A small hinged board that carries a camera must stay level against a hook above it, yet give way when the camera is knocked and then return; this part, 100 a year, sits beneath it and does the lifting. Taking the hinge axis as datum, a flat nylon shelf lies 2.6 mm below it and the level board's underside 0.1 mm above it, with free room from 2.25 to 4.45 mm out from the axis and 11 mm along it. The board's weight makes 0.25 N·mm about the hinge, and a knock turns it 15° down, which leaves about 1.5 mm of height at the outer edge of that room.

The stroke is short and the room is tiny, so a block of foam is simpler than any spring. I choose microcellular polyurethane, which recovers well from deep squeezing, with adhesive on one side for the shelf.

The gap is 2.7 mm with the board level. A free height of 3 mm gives 0.3 mm of squeeze, one tenth. On a 2 x 10 mm footprint that should press with about 0.5 N, to be confirmed on the foam bought. Its middle is 3.45 mm from the axis, so it lifts with 1.7 N·mm, more than six times the weight's moment. At 15° down the outer edge is squeezed to about half its height, which this foam stands for a moment.

It is cut by laser from 3 mm sheet, with corners of 0.5 mm radius.

CAD program (OpenSCAD, mm):

```openscad
// Front cushion. Drawn at its free height.
// The origin is the middle of its glued underside, 2.6 below the hinge axis and 3.45 out from it; y runs along the axis.

$fn = 96;

inside_r = 0.5;  // radius of the block's four upright corners
cushion_size = [2, 10, 3];

module rounded_rectangle(size, r) {
    offset(r = r)
        square([size.x - 2 * r, size.y - 2 * r], center = true);
}

linear_extrude(height = cushion_size.z)
    rounded_rectangle(cushion_size, inside_r);
```
